A probe head carries two insulating needle holders side by side, and this part brings the fixed one level with its neighbour, 23.5 mm ahead of the head's face. Measure from the holder's vertical centre line and a level line 6.75 mm above the head's shelf, which is 1 mm deep. The head offers M2 threads 5 mm either side, 0.5 mm up, and between them a 2 mm dowel that stands out 2.5 mm. The holder, 14 mm wide, has two blind holes 2.5 mm across and 1.2 mm deep on the centre line, at −3.5 and +4.7 mm, and M1.6 screws 4.4 mm either side at the same heights. Tightening a connector on the holder twists it with 0.5 N m about the vertical. The neighbouring slides come within 7.5 mm of the centre line. 300 are made a year, and the M2 screws must be reached from the front.

The twist from the connector governs; the needle's own load is slight. I mill the post from 6061 as an I section lying on its side, 14 x 13.5 mm and 23.5 mm long. The web is 5 mm thick, the rear flange 2.5 mm and the front plate 2 mm.

Beside the rear flange the web is relieved to 3.4 mm, so that the M2 heads sit on a flat. That is the weakest section: 500 / (13.5 × 3.4² / 6) = 19 MPa, which is low for this alloy.

Notches 4.4 mm wide in the front plate let the M2 screws and their driver straight in. The dowel and the lower edge on the shelf place the post. The dowel enters an upright slot 2.03 mm wide and 2.3 mm high, so it holds the post sideways and the shelf alone sets the height. A round hole of 2.02 mm would set the height too: anodising closes it to about 2.01 mm, which leaves 0.005 mm up or down, while milling holds the heights of dowel and shelf to some 0.02 mm, so the post could bind on the dowel or stand off the shelf. The post is pressed down on the shelf while its M2 screws are tightened. Two pegs, 2.48 mm across and 1 mm high, place the holder, so its four small screws only clamp. Anodising finishes it.

The part in CadQuery (millimetres):

```python
"""Fixed post."""

import cadquery as cq

GAP = 0.2  # between faces that only pass each other
SLIP = 0.02  # on the diameter of a dowel or stub that is pushed in by hand
ANODISE_GROWTH = 0.01  # plain anodising closes a hole by this much
LEAD_IN = 0.3
M2_CLEAR = 2.2
PIN_D, PIN_L = 2, 5
DOWEL_SLOT_H = 2.3  # upright, so that the dowel holds the post sideways and the shelf alone sets its height
CORNER_R = 1.6
HEAD_H, SIDE_W = 13.5, 14
FINE_Z_T, FINE_Y_T, FLANGE_T, BACKING_T = 6, 3, 2.5, 2
FINE_HALF = 1.5  # the fine stroke, each way
FLANGE_SCREW_X = 5
BLOCK_L = 9
PAD_L = 4
POST_W, POST_SCREW_Y, POST_NOTCH_W = 5, 0.5, 4.4
POST_RELIEF_X, POST_RELIEF_R = 3, 1.3  # the flange is flat under the whole of each screw's head
POST_L = FINE_Z_T + FINE_Y_T + BLOCK_L + FINE_HALF + PAD_L
HOLDER_SCREW_X = 4.4
HOLDER_ROWS = (-3.5, 4.7)
PEG_D, PEG_H = 2.5, 1  # two pegs of the backing place each holder, whatever its screws' preload

POST_SCREWS = [(side * FLANGE_SCREW_X, POST_SCREW_Y) for side in (-1, 1)]
HOLDER_SCREWS = [(side * HOLDER_SCREW_X, y) for y in HOLDER_ROWS for side in (-1, 1)]
PEGS = [(0, y) for y in HOLDER_ROWS]

post = cq.Workplane("XY").box(SIDE_W, HEAD_H, POST_L, centered=(True, True, False))

sides = (
    cq.Workplane("XY")
    .pushPoints([(side * (POST_W + SIDE_W) / 2, 0, FLANGE_T) for side in (-1, 1)])
    .box(SIDE_W, 2 * HEAD_H, POST_L - FLANGE_T - BACKING_T, centered=(True, True, False))
    .edges("|Y")
    .fillet(CORNER_R)
)
reliefs = (
    cq.Workplane("XZ", origin=(0, HEAD_H, FLANGE_T + POST_RELIEF_R))
    .pushPoints([(side * (POST_RELIEF_X + SIDE_W / 2), 0) for side in (-1, 1)])
    .slot2D(SIDE_W + 2 * POST_RELIEF_R, 2 * POST_RELIEF_R)
    .extrude(2 * HEAD_H)
)
post = post.cut(sides).cut(reliefs)

# Notches in the backing let the post's screws and their driver straight in
notches = (
    cq.Workplane("XY", origin=(0, 0, POST_L))
    .pushPoints([(side * (FLANGE_SCREW_X + SIDE_W / 2), POST_SCREW_Y) for side in (-1, 1)])
    .slot2D(SIDE_W + POST_NOTCH_W, POST_NOTCH_W)
    .extrude(-BACKING_T - CORNER_R)
)
post = post.cut(notches)

# The dowel's slot, with a lead-in round its mouth
dowel_slot = (
    cq.Workplane("XY")
    .center(0, POST_SCREW_Y)
    .slot2D(DOWEL_SLOT_H, PIN_D + SLIP + ANODISE_GROWTH, 90)
    .extrude(PIN_L / 2 + LEAD_IN)
)
post = (
    post.cut(dowel_slot)
    .faces("<Z")
    .edges(cq.selectors.BoxSelector((-PIN_D, -PIN_D, -1), (PIN_D, PIN_D, 1)))
    .chamfer(LEAD_IN)
)

pegs = (
    cq.Workplane("XY", origin=(0, 0, POST_L))
    .pushPoints(PEGS)
    .circle((PEG_D - SLIP) / 2)
    .extrude(PEG_H)
    .faces(">Z")
    .edges()
    .chamfer(GAP)
)
post = post.union(pegs)

flange_holes = cq.Workplane("XY").pushPoints(POST_SCREWS).circle(M2_CLEAR / 2).extrude(FLANGE_T)
holder_holes = (
    cq.Workplane("XY", origin=(0, 0, POST_L))
    .pushPoints(HOLDER_SCREWS)
    .circle(1.6 / 2)
    .extrude(-(BACKING_T + 0.6))
)
result = post.cut(flange_holes).cut(holder_holes)
```
